A robot's wrist reducer has a hollow input shaft, and a motor 250 mm away drives it through a toothed belt. This piece takes the belt's drive to the shaft.

Datum: end face of the shaft; up is away from the reducer.

- Shaft: 38 mm outside, 29 mm bore, six M3 threads on a 33.5 mm circle in its end. It stands 14 mm out of the reducer's case.
- A cable pipe, 27 mm across, passes through the middle and turns only slowly, with the tool.
- Belt: HTD 5M, 9 mm wide, 700 mm long, its middle 2 mm above the datum. The motor's pulley has 40 teeth and flanges.
- A fixed bracket lies 10 mm above the datum. It is screwed on after the belt, and comes off for a new one.
- Up to 3 N m at 3,000 rpm, reversing all day.
- The belt must go on with both ends in place.
- 200 a year.

A 700 mm belt on 250 mm centres leaves 200 mm for two half wraps, so with 40 teeth on the motor this pulley has 40 as well.

I turn it from 6061 aluminium, which keeps the fast inertia low, then mill the grooves and anodise it. The toothed face is 12 mm wide for the 9 mm belt. It has no flanges: the motor's pulley guides the belt, which can then slip on from the side. The hub below is 56 mm across, less than the 58.1 mm groove bottoms, so the cutter runs out freely.

A 38 mm bore centres it on the shaft, and a 4 mm web rests on the shaft's end under six M3 screws. At 2 kN each they hold 6 × 2,000 × 0.15 × 0.0168 = 30 N m by friction, ten times the load. The web's 28 mm hole clears the pipe by 0.5 mm. A 48 mm recess sinks the screw heads, and the pulley's top stays 2 mm below the bracket.

The part in CadQuery (millimetres):

```python
"""Wrist pulley, drawn upward from the hub's lower end; the brief's datum, the shaft's end face, lies at z = 12."""

import math
import cadquery as cq

CLEARANCE = 3.4  # ISO 273, medium, for M3
BELT_PITCH = 5
PULLEY_TEETH = 40
GROOVE, GROOVE_DEPTH, GROOVE_FLARE, TOOTH_TIP = 3.3, 2.2, 6, 0.5  # ISO 13050, H5M: round of the root, depth, degrees on each flank, radius at the tips
PULLEY_D = round(PULLEY_TEETH * BELT_PITCH / math.pi - 1.14, 1)
PULLEY_FACE = 12
SHAFT, BORE, HUB = 38, 29, 8
PULLEY_HUB_D, PULLEY_SEAT, PULLEY_WEB, PULLEY_RECESS = 56, 12, 4, 48  # the pulley sits on the end of the hollow shaft, and is screwed to it
EDGE = 0.3

top = HUB + PULLEY_FACE
web_top = PULLEY_SEAT + PULLEY_WEB
hub_r, rim_r = PULLEY_HUB_D / 2, PULLEY_D / 2
seat_r, bore_r, recess_r = SHAFT / 2, (BORE - 1) / 2, PULLEY_RECESS / 2

# (radius, height) around the half section, with a chamfer on every outer corner
body = (
    cq.Workplane("XZ")
    .polyline([
        (hub_r - EDGE, 0), (hub_r, EDGE), (hub_r, HUB),
        (rim_r - EDGE, HUB), (rim_r, HUB + EDGE), (rim_r, top - EDGE), (rim_r - EDGE, top),
        (recess_r + EDGE, top), (recess_r, top - EDGE), (recess_r, web_top),
        (bore_r + EDGE, web_top), (bore_r, web_top - EDGE), (bore_r, PULLEY_SEAT + EDGE), (bore_r + EDGE, PULLEY_SEAT),
        (seat_r, PULLEY_SEAT), (seat_r, EDGE), (seat_r + EDGE, 0),
    ])
    .close()
    .revolve(360, (0, 0, 0), (0, 1, 0))
)

# The rim of a toothed pulley with a groove on +x: round roots, flared flanks and rounded tips.
root, flare = rim_r - GROOVE_DEPTH + GROOVE / 2, math.radians(GROOVE_FLARE)
x, y = root - GROOVE / 2 * math.sin(flare), GROOVE / 2 * math.cos(flare)
mouth_x, mouth_y = x + GROOVE_DEPTH, y + GROOVE_DEPTH * math.tan(flare)
groove = (
    cq.Workplane("XY")
    .moveTo(x, y)
    .lineTo(mouth_x, mouth_y)
    .lineTo(mouth_x, -mouth_y)
    .lineTo(x, -y)
    .threePointArc((root - GROOVE / 2, 0), (x, y))
    .close()
    .extrude(top)
    .val()
)
grooves = (
    cq.Workplane("XY")
    .polarArray(0, 0, 360, PULLEY_TEETH)
    .eachpoint(lambda loc: groove.moved(loc))
)
teeth = (
    cq.Workplane("XY")
    .circle(rim_r)
    .extrude(top)
    .cut(grooves)
    .edges("|Z")
    .filter(lambda e: math.hypot(e.Center().x, e.Center().y) > rim_r - 0.01)
    .fillet(TOOTH_TIP)
)

# The screws into the shaft; their circle straddles the x axis.
shaft_holes = (
    cq.Workplane("XY", origin=(0, 0, PULLEY_SEAT))
    .polarArray((SHAFT + BORE) / 4, 30, 360, 6)
    .circle(CLEARANCE / 2)
    .extrude(PULLEY_WEB)
)

result = body.intersect(teeth).cut(shaft_holes)
```
